On one leg of a folding tripod, two braces stay linked for good, each by a closed ring at its end. Design the link that holds a ring to the leg. We need 6,000 a year.

The leg is a 34 mm steel tube; take its axis as datum. The ring is bent from 10 mm rod with a 14 mm hole. It stands in a plane through the tube's axis, with its centre 34 mm from that axis, so its near side lies against the tube. It has to swing from across the leg to lying up along it.

In use the brace pulls with about 260 N or pushes with about 60 N. The ring's play should stay under 2 mm. It can be threaded on before the link is fixed to the leg. Everything is coated together afterwards and lives outdoors.

A push can go straight from the ring into the tube, so the link only has to take the pull. A simple V of 8 mm mild steel rod does that: its bow passes through the ring, and its two arms are welded to the tube.

The bow's centre line has a radius of 9.5 mm and reaches 32.5 mm from the tube's axis. Between bow and tube that leaves 11.5 mm for the ring's 10 mm rod, or 1.5 mm of play. In the 14 mm hole the 8 mm bow leaves the ring free to swing.

The arms splay 30° to each side and lie tangent to the tube. Each is 26 mm long and touches after about 20 mm, so there is some length beyond for the weld. The rod is bent once and powder coated with the leg.

CAD program (CadQuery, mm):

```python
"""Eye staple. Origin on the leg's axis. The V shuts one eye in, which pushes on the tube or pulls on the bow."""

import math
import cadquery as cq

TUBE = 34
STAPLE_ROD, STAPLE_R = 8, 9.5
VEE_SPLAY = 30
VEE_ARM = 26
VEE_SEAT = ((TUBE + STAPLE_ROD) / 2 - STAPLE_R) / math.sin(math.radians(VEE_SPLAY))
ROD_CHAMFER = 1

splay = math.radians(VEE_SPLAY)
bow_x = VEE_SEAT + STAPLE_R * math.sin(splay)
bow_y = STAPLE_R * math.cos(splay)
tip_x = bow_x - VEE_ARM * math.cos(splay)
tip_y = bow_y + VEE_ARM * math.sin(splay)

path = (
    cq.Workplane("XY")
    .moveTo(tip_x, -tip_y)
    .lineTo(bow_x, -bow_y)
    .threePointArc((VEE_SEAT + STAPLE_R, 0), (bow_x, bow_y))
    .lineTo(tip_x, tip_y)
)

rod_end = cq.Plane(
    origin=(tip_x, -tip_y, 0),
    xDir=(0, 0, 1),
    normal=(math.cos(splay), math.sin(splay), 0),
)

result = (
    cq.Workplane(rod_end)
    .circle(STAPLE_ROD / 2)
    .sweep(path)
    .faces("%PLANE")
    .edges()
    .chamfer(ROD_CHAMFER)
)
```
